- Operator's front and roof of a cleanroom machine's upper cabinet.
- Datum: x from the centre line, y from the machine's front, z from the floor; mm.
- Front edge of the side panels: from y 434, z 1168 to y 464, z 1575. Their inner faces are at x ±348, with M4 holes at y 510, z 1541.
- Below: a hood at z 1168, M4 threads at x −300, 110 and 300, y 496.
- Behind: a rear panel at y 1008.5, M4 holes at x ±160, z 1561.
- To be carried:
  - touch monitor, case 352 × 272 × 36, glass 312 × 234
  - emergency stop, bush 22, head 40
  - two push buttons, bush 16, 24 square
- Welded to the face's back later, one along each side of the monitor: four aluminium bars, 148 × 20 × 8, tapped M4. Clamps on them press the case against the face, and one bar takes the earth lug.
- Load: a 100 N push at the stop button.
- 20 a year, wiped with alcohol.

One piece can be face, roof and fixing flanges at once, which leaves no seam above the operator. I laser cut and fold it from 2 mm 5052 sheet; 20 a year pays for no moulded bezel.

The side panels set the lean at 4.2°, so the foot bends 94.2° and the brow 85.8°. The foot runs back about 72 mm to reach the hood's threads. Flanges of 22 mm stiffen the face's sides. On the roof they are 46 mm deep, to reach the side screws, and start 24 mm behind the face so that they clear its flanges.

The monitor's opening is 326 × 245 mm. It frees the glass all round, and the case overlaps it by 13 mm to bear on the back.

The controls stand in a column to the right. The emergency stop is on top, with 41 mm between its head and the next button, so a hand can strike it alone.

The part in CadQuery (millimetres):

```python
"""Console."""

import math
import cadquery as cq

RIGHT, LEFT, BACK, DOWN = (1, 0, 0), (-1, 0, 0), (0, 1, 0), (0, 0, -1)
CLEAR = {3: 3.4, 4: 4.5, 5: 5.5, 6: 6.6}
CLINCH_HOLE = {3: 4.2, 4: 5.4, 5: 6.4}
EDGE_BREAK = 0.3  # sheet is deburred from both faces before it is folded, welded or coated; the break is drawn where hands reach

WIDTH, DEPTH, HEIGHT = 699, 1010, 1575
HALF = WIDTH / 2
HOOD_Z = 1168
CONSOLE_Y, CONSOLE_LEAN = 434, 4.2
ROOF_Y = CONSOLE_Y + (HEIGHT - HOOD_Z) * math.tan(math.radians(CONSOLE_LEAN))
SHEET = 2
THIN = 1.5
INNER = HALF - THIN
FRAME_Y = (34, DEPTH - THIN)
LIP = 22
ROOF_SIDE_SCREWS = [(510, 1541)]
CONSOLE_FOOT_SCREWS = [(x, CONSOLE_Y + 62) for x in (-300, 110, 300)]
REAR_ROOF_SCREWS = [(x, HEIGHT - 14) for x in (-160, 160)]
SCREEN_AT = (-105, 226)
SCREEN_OPENING = (326, 245)
BUTTON_X = 190
STOP_AT = (BUTTON_X, 321)
STOP_HOLE = 22.3
BUTTONS = [(BUTTON_X, 248), (BUTTON_X, 202)]
BUTTON_HOLE = 16.2


def flange(start, end, out, inward, leg, t, angle=90):
    """A bend and its straight leg. It begins on the sheet's outer face from start to end, runs on along out and turns inward."""
    start, end, out, inward = cq.Vector(start), cq.Vector(end), cq.Vector(out), cq.Vector(inward)
    plane = cq.Plane(start, out, out.cross(inward))
    turns = [math.radians(a) for a in (0, angle / 2, angle)]
    outer, inner = ([(r * math.sin(a), 2 * t - r * math.cos(a)) for a in turns] for r in (2 * t, t))
    reach = (leg * math.cos(turns[2]), leg * math.sin(turns[2]))
    return (
        cq.Workplane(plane)
        .moveTo(*outer[0])
        .threePointArc(outer[1], outer[2])
        .line(*reach)
        .lineTo(inner[2][0] + reach[0], inner[2][1] + reach[1])
        .lineTo(*inner[2])
        .threePointArc(inner[1], inner[0])
        .close()
        .extrude((end - start).dot(plane.zDir))
    )


def break_edges(body, t, edge):
    """Both long edges of every cut face that a sheet of this thickness has so far. An edge of 0 gives the piece as it is cut."""
    if not edge:
        return body
    sides = [
        side
        for cut_face in body.faces().vals()
        for side in cut_face.Edges()
        if side.Length() > 5 * t and cut_face.Area() < 1.1 * t * side.Length()
    ]
    return body.newObject(sides).chamfer(edge)


edge = EDGE_BREAK

lean = math.radians(CONSOLE_LEAN)
# x across the console's face, y up it, z out of it
face = cq.Plane(origin=(0, CONSOLE_Y, HOOD_Z), xDir=(1, 0, 0), normal=(0, -math.cos(lean), math.sin(lean)))
bend, flat = 2 * SHEET, INNER - 2 * SHEET
foot, brow = (bend * math.tan(math.pi / 4 + a / 2) for a in (lean, -lean))
top = (HEIGHT - HOOD_Z) / math.cos(lean) - brow
eave, rear = ROOF_Y + LIP + 2, FRAME_Y[1] - bend
corner = face.toWorldCoords

console = (
    cq.Workplane(face)
    .center(0, (top + foot) / 2)
    .rect(2 * flat, top - foot)
    .extrude(-SHEET)
    .union(flange(corner((-flat, foot)), corner((flat, foot)), -face.yDir, -face.zDir, 68, SHEET, 90 + CONSOLE_LEAN))
    .union(flange(corner((-flat, top)), corner((flat, top)), face.yDir, -face.zDir, rear - ROOF_Y - brow, SHEET, 90 - CONSOLE_LEAN))
    .union(flange((-flat, rear, HEIGHT), (flat, rear, HEIGHT), BACK, DOWN, LIP - bend, SHEET))
)
for side in (LEFT, RIGHT):
    x = side[0] * flat
    relief = cq.Workplane(origin=(x - side[0] / 2, eave - SHEET / 2, HEIGHT - SHEET / 2)).box(1, SHEET, SHEET)
    console = (
        console
        .union(flange(corner((x, foot)), corner((x, top)), side, -face.zDir, LIP - bend, SHEET))
        .union(flange((x, eave, HEIGHT), (x, rear, HEIGHT), side, DOWN, 42, SHEET))
        .cut(relief)  # bend relief
    )

opening = cq.Sketch().rect(*SCREEN_OPENING).vertices().fillet(2)
console = console.cut(cq.Workplane(face).center(*SCREEN_AT).placeSketch(opening).extrude(-SHEET))
console = break_edges(console, SHEET, edge)

console = (
    console
    .cut(cq.Workplane(face).pushPoints([STOP_AT]).circle(STOP_HOLE / 2).extrude(-SHEET))
    .cut(cq.Workplane(face).pushPoints(BUTTONS).circle(BUTTON_HOLE / 2).extrude(-SHEET))
    .cut(cq.Workplane("YZ").pushPoints(ROOF_SIDE_SCREWS).circle(CLINCH_HOLE[4] / 2).extrude(HALF, both=True))
    .cut(
        cq.Workplane("XZ", origin=(0, FRAME_Y[1], 0))
        .pushPoints(REAR_ROOF_SCREWS)
        .circle(CLINCH_HOLE[4] / 2)
        .extrude(SHEET)
    )
    .cut(
        cq.Workplane("XY", origin=(0, 0, HOOD_Z))
        .pushPoints(CONSOLE_FOOT_SCREWS)
        .circle(CLEAR[4] / 2)
        .extrude(SHEET)
    )
)

result = console
```
